- Job: keep the large flat door of a pump cabinet from bowing and drumming.
- The door is a steel tray, 710 wide and 582 high, of 1.52 mm sheet. Its folded edges make it 21 deep overall.
- Datum: the inside of the door's face, at its middle. The part is fixed there, upright.
- Returns along the door's top and bottom edges leave 554 mm of clear height to enter by.
- Nothing may stand more than 19 mm off the datum face, or it leaves the door's depth.
- A stay's bracket begins 85 mm to the right of the middle.
- Load: a hand leaning on the door's middle with 100 N.
- Indoors, painted with the door.
- 600 a year.

The face alone is weak: 710 mm of 1.52 mm sheet has a second moment of about 210 mm⁴. A top-hat section in 1.21 mm DC01 gives about 4600 mm⁴ for little mass. It is laser cut, folded four times, spot welded through its feet and powder coated with the door.

The crown is 50 wide and the hat 15 high, which stays inside the door's depth. Each foot reaches 14 beyond its leg, flat enough for the welding electrode; overall width is 78. The length of 540 passes between the door's returns with 7 mm to spare at each end, so the part goes straight in.

With 100 N in the middle of 540 mm, the hat alone bends 100 × 540³ ÷ (48 × 205 000 × 4600) = 0.35 mm.

The part in FreeCAD (millimetres):

```python
"""Cabinet door stiffener. The datum, the inside of the door's face, lies at z = -15, under the feet; y runs up the door."""

import FreeCAD as App
import Part
from FreeCAD import Vector

T_CASE = 1.21
STIFFENER_WIDTH, STIFFENER_LENGTH, STIFFENER_HEIGHT, STIFFENER_FOOT = 50, 540, 15, 14


def bend_edges(shape, width, length, levels):
    """The long edges at the given heights, without those at the tips of the feet."""
    return [
        e for e in shape.Edges
        if abs(e.Length - length) < 1e-4
        and abs(e.CenterOfMass.x) < width / 2 + 0.01
        and any(abs(e.CenterOfMass.z - z) < 1e-4 for z in levels)
    ]


def hat(width, length, height, foot, t):
    """A top-hat section along y, its crown on z = 0 and its feet below."""
    x = width / 2
    right = [
        (x, 0),
        (x, t - height),
        (x + foot, t - height),
        (x + foot, -height),
        (x - t, -height),
        (x - t, -t),
    ]
    outline = right + [(-px, pz) for px, pz in reversed(right)]
    points = [Vector(px, -length / 2, pz) for px, pz in outline]
    section = Part.Face(Part.makePolygon(points + points[:1]))
    body = section.extrude(Vector(0, length, 0))

    # inside of the bends, then outside
    body = body.makeFillet(t, bend_edges(body, width, length, (-t, t - height)))
    return body.makeFillet(2 * t, bend_edges(body, width, length, (0, -height)))


result = hat(STIFFENER_WIDTH, STIFFENER_LENGTH, STIFFENER_HEIGHT, STIFFENER_FOOT, T_CASE)
Part.show(result)
```
